This socket body receives an IEC 60603-7 plug and clips by finger from behind into a plate 1.5 to 1.6 mm thick with a 14.7 × 19.3 mm hole; from the middle of its face's lower edge, the plug opening starts 4.85 mm up, its catch 2.4 mm back. A contact insert 11.2 mm wide slides in from behind, its top 4.8 mm up under the plug and rising to 4.95 mm up at 9.4 mm back, its springs' front bends reaching to 2.4 mm behind the face, its side walls straddling the body's floor 12.2 mm apart from 14.7 mm back, its sole 1.3 mm up at the face and falling 0.5° rearward, with a tooth 4 mm wide and 0.65 mm deep ending 31.5 mm back; its eight spring tips, at 1.02 mm pitch, are held down 7.2 mm up and 9.7 mm back. Wire-cover hooks, 10 mm apart, catch it 0.15 mm below that edge, 31.2 to 33.9 mm back; it bears 75 N from the plug, 50 N rearward from the insert, and pliers under wire forks 20 and 24.3 mm back, in V-0 plastic, 2,000,000 yearly.

The plug opening sets the moulding direction, so the mould opens along the plug's axis, with one slide for the pocket that takes the insert's tooth. PC-ABS V0 suits both the stiff nose and the sprung latch.

The latch is 1.4 mm thick and 11.7 mm from barb to root. Snapping past its 0.8 mm catch strains it by 1.5 × 1.4 × 0.8 / 11.7² = 1.2%. A fixed rib holds the plate's other edge, and flanges 16.5 mm across stop the body behind it.

Two shoulders hold the plug's catch. At 75 N, their side roots see 37.5 / (1.6 × 2.4) = 10 MPa. They open to the rear core, so they need no slide.

A comb in the back wall gives each spring tip its own slot, whose roof sets the tip's height. The tray behind carries the insert, and three ribs below it give the pliers a footing near the forks.

The part in FreeCAD (millimetres):

```python
"""Housing."""

import FreeCAD as App
import Part
from FreeCAD import Vector
from math import cos, radians, sin, tan

DRAFT = 0.5
SLOPE = tan(radians(DRAFT))
GAP, PLAY, EDGE_R = 0.05, 0.1, 0.3  # a seam, a moulded fit's clearance, outer edges
FAR = 60  # beyond every piece
FACE_W, FACE_H, FACE_R = 14.5, 16, 0.2
FLANGE_W, FLANGE_Y, FLANGE_END = 16.5, 9.5, 13.1
COLLAR_W, COLLAR_END, COLLAR_TOP, PAD_X, RECESS_W, RECESS_Y = 15.8, 14.5, 16.3, 5.8, 8.6, 12.8
RIB_W, RIB_Y, RIB_H, CATCH_Y = 11.2, 5.4, 1.3, 7.8
CHEEK_X, CHEEK_Y, CHEEK_Z, KEEL_Z = 4.9, 7.8, -2.6, -1
HEEL_END, HEEL_Z = 16.2, -1.5
ICON_W, ICON_H, ICON_Z, ICON_DEEP = 5.6, 1.4, 2.4, 1.1
LATCH_W, LATCH_T, LATCH_Z, BARB_H = 8, 1.4, -3.3, 0.8
LATCH_TIP, LATCH_ROOT, ROOT_R = 5, 20, 0.5
ANVIL_Y, ANVIL_END, ANVIL_RIB = 21.8, 25, 1.2
PLUG_W, PLUG_H, SILL_Z, SILL_END, LEAD_IN = 11.99, 6.9, 4.85, 3.2, 0.25
NOTCH_W, NOTCH_Z, TAB_W, TAB_Z, SHOULDER_Y = 6.3, 13.4, 4.06, 15, 2.4
PITCH = 1.02
PLUG_TOP = SILL_Z + PLUG_H
STOP_X, STOP_Y, STOP_Z = 3.3, 8.8, 9.5  # a latched plug has 0.4 to 0.65 of end play
COMB_Y, COMB_END, COMB_Z, COMB_TOP = 9.4, 11.4, 6.1, 8.5  # in the cavity's back wall; the plug's nose passes over it
NOSE_ROOM_Y, NOSE_ROOM_Z = 2, 4.15  # under the sill
SCOOP_W, SCOOP_Y, SCOOP_Z = 1, 2.4, 4.55  # in the sill's underside, so that the front bends of springs 2, 5 and 7 can rise
CORNER_POCKET, REAR_POCKET = (4.5, 6.2, 12.8, 14.9), (-6.6, 6.6, 6.2, 15.05)  # from and to in x and z
TUNNEL_W, TRAY_W, FLOOR_Z, TAIL_END, WEB_Z, WEB_Y, WEB_END = 11.6, 12, 1.3, 34.1, -2, 22.5, 23.5
RAMP_W = 4
RAMP_Y = 29
RAMP_END = 31.5
PINS = range(1, 9)
STRIP_T = 0.4
RUN_Z = 1.5
NOSE_R, SPRING_ANGLE, SPRING_L = 1.12, 30, 6.6
PRELOAD = 0.4  # a free tip stands so much higher than the comb's roof
OUTER_PINS = (2, 5, 7)
SEAT_Z = 5.1
GROOVE_W = 0.62


def prism(points, direction):
    return Part.Face(Part.makePolygon(points + points[:1])).extrude(direction)


def across(profile, y, end):
    """An upright profile (x, z) extruded from y to end."""
    return prism([Vector(x, y, z) for x, z in profile], Vector(0, end - y, 0))


def both_sides(half):
    return half + [(-u, v) for u, v in reversed(half)]


def block(y, end, x0, x1, z0, z1, taper=DRAFT):
    """A block from y to end, with its given section at y; with a positive taper its sides lean in as it goes."""
    lean = abs(end - y) * tan(radians(taper))
    if end < y:
        x0, x1, z0, z1 = x0 + lean, x1 - lean, z0 + lean, z1 - lean
        y, end, lean = end, y, -lean
    return Part.makeWedge(x0, y, z0, z0 + lean, x0 + lean, x1, end, z1, z1 - lean, x1 - lean)


def bar(profile, width=FAR, x=0):
    """A side profile (y, z) extruded to a width about x."""
    return prism([Vector(x - width / 2, y, z) for y, z in profile], Vector(width, 0, 0))


def mirrored(shape):
    return shape.mirror(Vector(0, 0, 0), Vector(1, 0, 0))


def edges_in(shape, *limits):
    """The edges with their centres in a box, given by its low and high corners."""
    box = App.BoundBox(*limits)
    return [edge for edge in shape.Edges if box.isInside(edge.CenterOfMass)]


def floor_z(y):
    return FLOOR_Z - y * SLOPE


def lane(pin):
    return (4.5 - pin) * PITCH


growth = FLANGE_Y * SLOPE
side = (FACE_W - growth) / 2  # the drafted nose has its full width at mid-length

# Nose, with a keel, and the fixed rib
housing = block(0, FLANGE_Y, -side, side, CHEEK_Z, FACE_H, -DRAFT)
housing = housing.makeFillet(EDGE_R, edges_in(housing, -FAR, 1, FACE_H, FAR, CATCH_Y, FAR))
housing = housing.makeFillet(FACE_R, edges_in(housing, -FAR, -GAP, 1, FAR, GAP, FAR))
housing = housing.cut(bar([(0, 0), (CHEEK_Y, KEEL_Z), (CHEEK_Y, -FAR), (0, -FAR)]))
housing = housing.fuse(
    bar([(RIB_Y, FACE_H), (CATCH_Y, FACE_H), (CATCH_Y, FACE_H + RIB_H), (CATCH_Y - 0.2, FACE_H + RIB_H)], RIB_W)
)

# Stop flanges, collar and heels
for width, end in ((FLANGE_W, FLANGE_END), (COLLAR_W, COLLAR_END)):
    housing = housing.fuse(block(FLANGE_Y, end, -width / 2, width / 2, CHEEK_Z, COLLAR_TOP))
housing = housing.cut(block(FLANGE_Y, COLLAR_END, -PAD_X, PAD_X, FACE_H + growth, FAR, -DRAFT))
heel_x = COLLAR_W / 2 - PLAY
housing = housing.fuse(block(COLLAR_END, HEEL_END, -heel_x, heel_x, HEEL_Z, -2 * PLAY, 0))
housing = housing.cut(
    bar([(FLANGE_END, -FAR), (FLANGE_END, CHEEK_Z + PLAY), (COLLAR_END, HEEL_Z), (COLLAR_END, -FAR)])
)

# Tray, with two webs that carry the latch's root
tray = [(FLANGE_END, WEB_Z), (WEB_Y, WEB_Z + PLAY), (WEB_END, -GAP - PLAY), (TAIL_END, -GAP),
        (TAIL_END, floor_z(TAIL_END)), (COLLAR_END, floor_z(COLLAR_END)), (FLANGE_END, 0)]
housing = housing.fuse(bar(tray).common(block(FLANGE_END, TAIL_END, -TRAY_W / 2, TRAY_W / 2, -FAR, FAR)))

# The room round the latch, open to the front and below, between the cheeks and the tray's webs
housing = housing.cut(block(0, LATCH_ROOT + ROOT_R, -CHEEK_X, CHEEK_X, -FAR, 0))

# The pocket for the insert's tooth
ramp_x = RAMP_W / 2 + PLAY
housing = housing.cut(block(RAMP_Y - 0.3, RAMP_END + GAP, -ramp_x, ramp_x, KEEL_Z, KEEL_Z + SEAT_Z, 0))

# Panel latch, a cantilever that points forward; behind its root three ribs under the forks take the pliers' jaw
root_z = LATCH_Z + 2 * (LATCH_ROOT - CATCH_Y) * SLOPE
latch = bar([(LATCH_TIP, LATCH_Z + LATCH_T), (LATCH_TIP, LATCH_Z + 0.7), (CATCH_Y - 0.4, LATCH_Z - BARB_H), (CATCH_Y, LATCH_Z - BARB_H),
             (CATCH_Y, LATCH_Z), (LATCH_ROOT, root_z), (ANVIL_END, root_z + GAP), (ANVIL_END, 0),
             (LATCH_ROOT, 0), (LATCH_ROOT, root_z + LATCH_T)])
slot = block(ANVIL_END, ANVIL_Y, ANVIL_RIB / 2, LATCH_W / 2 - ANVIL_RIB, -FAR, FAR)
latch = latch.common(block(ANVIL_END, 0, -LATCH_W / 2, LATCH_W / 2, -FAR, FAR)).cut(slot).cut(mirrored(slot))
root = Vector(0, LATCH_ROOT, root_z + LATCH_T)
root_edge = min(latch.Edges, key=lambda edge: edge.CenterOfMass.distanceToPoint(root))
housing = housing.fuse(latch.makeFillet(ROOT_R, [root_edge]))

# Plug cavity with its stepped notch, lead-in and stop blocks
housing = housing.cut(block(0, COMB_Y, -PLUG_W / 2, PLUG_W / 2, SILL_Z, PLUG_TOP))
notch = both_sides([(NOTCH_W / 2, STOP_Z), (NOTCH_W / 2, NOTCH_Z), (TAB_W / 2, NOTCH_Z), (TAB_W / 2, TAB_Z)])
housing = housing.cut(across(notch, 0, SHOULDER_Y))
opening = edges_in(housing, -PLUG_W / 2 - PLAY, -GAP, SILL_Z - PLAY, PLUG_W / 2 + PLAY, GAP, TAB_Z + PLAY)
housing = housing.makeChamfer(LEAD_IN, opening)
stop = block(STOP_Y, COMB_Y, STOP_X, PLUG_W / 2, STOP_Z, PLUG_TOP, 0)
housing = housing.fuse(stop).fuse(mirrored(stop))

# The hollows that open to the rear: the insert's tunnel, channel behind the shoulders, recess and pockets
corner = block(COLLAR_END, SHOULDER_Y, *CORNER_POCKET)
for hollow in (
    block(COLLAR_END, SILL_END, -TUNNEL_W / 2, TUNNEL_W / 2, floor_z(COLLAR_END), SEAT_Z),
    block(SILL_END, NOSE_ROOM_Y, -RECESS_W / 2, RECESS_W / 2, floor_z(SILL_END), NOSE_ROOM_Z),
    block(SHOULDER_Y, COLLAR_END, -NOTCH_W / 2, NOTCH_W / 2, COMB_TOP, TAB_Z, -DRAFT),
    block(COLLAR_END, RECESS_Y, -RECESS_W / 2, RECESS_W / 2, SILL_Z, COLLAR_TOP, 0),
    block(COLLAR_END, COMB_END, *REAR_POCKET),
    block(COLLAR_END, COMB_END, -RECESS_W / 2, RECESS_W / 2, SILL_Z, COMB_TOP),
    corner,
    mirrored(corner),
):
    housing = housing.cut(hollow)
scoop = [(SCOOP_Y, NOSE_ROOM_Z - PLAY), (SILL_END, NOSE_ROOM_Z - PLAY), (SILL_END, SCOOP_Z), (SCOOP_Y, NOSE_ROOM_Z)]
for pin in OUTER_PINS:
    housing = housing.cut(bar(scoop, SCOOP_W, lane(pin)))

# Comb: each spring's tip presses on the roof of a slot, which falls to the rear so that the tip never leaves it
spring_top = (RUN_Z + STRIP_T + NOSE_R + SPRING_L * sin(radians(SPRING_ANGLE))
              + (NOSE_R + STRIP_T) * cos(radians(SPRING_ANGLE)))
mouth, roof, middle = GROOVE_W / 2 + PLAY, spring_top - PRELOAD, (COMB_Y + COMB_END) / 2
groove = across(
    both_sides([(mouth, SILL_Z), (mouth, COMB_Z), (GROOVE_W / 2, COMB_Z + 0.3), (GROOVE_W / 2, roof)]),
    COMB_Y,
    COMB_END,
).cut(bar([(middle, roof), (COMB_END, roof - 0.5), (COMB_END, roof)]))
for pin in PINS:
    housing = housing.cut(groove.translated(Vector(lane(pin), 0, 0)))
housing = housing.cut(
    bar([(COMB_Y, SILL_Z), (COMB_END, SILL_Z), (COMB_END, COMB_Z), (middle + 0.3, COMB_Z), (COMB_Y, COMB_Z + 0.6)], 2 * lane(1))
)

# Slot in the face, under the opening
icon = Part.makeBox(ICON_W, ICON_DEEP, ICON_H, Vector(-ICON_W / 2, 0, ICON_Z - ICON_H / 2))
icon = icon.makeFillet(FACE_R, [edge for edge in icon.Edges if edge.BoundBox.YLength > ICON_DEEP / 2])
housing = housing.cut(icon)

result = housing.removeSplitter()
Part.show(result)
```
